- Seals a service window in a robot's forearm, behind which cable plugs lie. Datum: the window's middle, u along the arm.
- Window in the casting: 224 × 58 mm, corners R24.
- Lid: 3 mm steel sheet, 260 × 90 mm, corners R20.
- Six M6 screws at u −105, 0 and 105, v ±37.
- Dust and oil mist outside, no pressure and no oil bath inside. The seat round the window is left as cast and painted.
- Opened whenever the wrist is taken off.
- 2,000 a year.

An as-cast seat is uneven and the lid is thin, with 105 mm between screws. A hard gasket would need more clamping than that sheet can pass on. Soft foam follows both faces under light pressure, and it only has to stop dust and mist. It must be closed-cell and oil-resistant, such as NBR foam: open cells soak up oil mist and let it through.

It is 3 mm thick and closes to 2 mm, so 1 mm is there to take up bumps in the casting and bowing of the lid. Nothing stops the lid at 2 mm, and M6 screws at their usual torque would crush the foam and bend the sheet. So they are turned only until the gap is 2 mm, and thread locker keeps them there.

The outline is the lid's, 260 × 90 mm, and the opening is the window's. That leaves 18 mm of foam at the ends and 16 mm along the sides. The six screw holes are 6.6 mm, so the screws hold the gasket in place while the lid goes on. One die stroke cuts the whole shape.

The part in FreeCAD (millimetres):

```python
"""Tube lid gasket."""

import FreeCAD as App
import Part
from FreeCAD import Vector

M6_CLEAR = 6.6  # ISO 273 holes


def flipped(points):
    """The same points, seen from the opposite face."""
    return [(u, -v) for u, v in points]


def both_sides(points):
    return [*points, *flipped([p for p in points if p[1]])[::-1]]


DUST_GASKET_FREE = 3
TUBE_LID = (260, 90)
TUBE_WINDOW = (224, 58)
TUBE_LID_BOLTS = both_sides([(-105, 37), (0, 37), (105, 37)])


def plate(length, width, radius, thickness):
    box = Part.makeBox(length, width, thickness, Vector(-length / 2, -width / 2, 0))
    upright = [e for e in box.Edges if e.BoundBox.ZLength > thickness / 2]
    return box.makeFillet(radius, upright)


def cut_sheet(sheet, thickness, *patterns):
    """A flat piece with round holes, each pattern a diameter and its points."""
    holes = [Part.makeCylinder(d / 2, thickness + 2, Vector(u, v, -1))
             for d, points in patterns for u, v in points]
    return sheet.cut(holes)


gasket = plate(*TUBE_LID, 20, DUST_GASKET_FREE)
window = plate(*TUBE_WINDOW, 24, DUST_GASKET_FREE)
result = cut_sheet(gasket.cut(window), DUST_GASKET_FREE, (M6_CLEAR, TUBE_LID_BOLTS))
Part.show(result)
```
